The electronics on top of a crop-spraying drone need a cover against rain and chemical drift. It must pass radio and satellite signals. Build 200 a year.

Take the cover's seating plane as z = 0, on the body's vertical axis. It seats on a foam ring from radius 161 to 175 mm, on a flat aluminium plate. Six M3 screws hold it, at radius 168 mm and at 15, 90, 165, 195, 270 and 345°. Round each screw a nylon spacer, 7 mm across and 2 mm high, stands on the plate and stops the cover at z = 0; a nylon washer, also 7 mm across, lies under each head.

The tallest thing inside is a satellite receiver, 54 mm across with its top edge rounded by 6 mm. Its centre is 64 mm off the axis and its top at z = 99 mm. It must not touch the cover. Temperatures run from 0 to 40 °C in the air, and higher in full sun.

Polycarbonate passes the signals and survives knocks. Its weak spot is solvents: those in some crop sprays can craze it, first round the screws. The cover is therefore rinsed with water after each day's spraying, and replaced once it shows crazing. At 200 a year I vacuum-form it over one raised tool, then trim it and drill it in a jig.

The shape is a cap of a sphere, 160 mm in radius and 132 mm high. It clears the receiver's rounded edge by about 4 mm. Because the sphere's centre lies below the rim, the wall still leans in by about 10° there, and the part lifts off its tool. The wall is drawn at 1.6 mm. Forming stretches the sheet to about 1.7 times its area over the cap, so I start from 3 mm sheet: that leaves about 1.8 mm there on average, less where it stretches most, and up to 3 mm at the flange. The tool sets the inside, so the room for the receiver and the flat seat stay as drawn.

A flat flange runs out to radius 175 mm and covers the foam. The bend into it is rounded by 4 mm outside and ends just inside the foam's inner edge, so the seal lies on flat material.

The screw holes are 4.5 mm. Polycarbonate outgrows aluminium by about 0.3 mm at that radius over 40 K, and the holes leave 0.75 mm each way.

CAD program (build123d, mm):

```python
"""Dome."""

import math
from build123d import *

DOME_SCREW_R, DOME_SCREW_ANGLES = 168, (15, 90, 165, 195, 270, 345)
DOME_R, DOME_H, DOME_WALL, DOME_FLANGE_R, DOME_BLEND = 160, 132, 1.6, 175, 4
DOME_HOLE = 4.5


def polar(r, angle, across=0):
    a = math.radians(angle)
    return r * math.cos(a) - across * math.sin(a), r * math.sin(a) + across * math.cos(a)


DOME_SCREW_AT = [polar(DOME_SCREW_R, a) for a in DOME_SCREW_ANGLES]


def dome_section(skin):
    """Half the dome's section, solid, that far under its outer skin."""
    r, centre, foot = DOME_R - skin, DOME_H - DOME_R, DOME_WALL - skin
    rim = math.sqrt(r ** 2 - (foot - centre) ** 2)
    with BuildSketch(Plane.XZ) as half:
        with BuildLine():
            RadiusArc((rim, foot), (0, centre + r), -r)
            Polyline((0, centre + r), (0, -10), (DOME_FLANGE_R + 5, -10), (DOME_FLANGE_R + 5, foot), (rim, foot))
        make_face()
        fillet([v for v in half.vertices() if abs(v.X - rim) < 0.01], DOME_BLEND + skin)
    return half.sketch


with BuildPart() as dome:
    revolve(dome_section(0), Axis.Z)
    revolve(dome_section(DOME_WALL), Axis.Z, mode=Mode.SUBTRACT)
    Cylinder(DOME_FLANGE_R, 3 * DOME_H, mode=Mode.INTERSECT)
    with Locations(DOME_SCREW_AT):
        Hole(DOME_HOLE / 2, 5)

result = dome.part
```
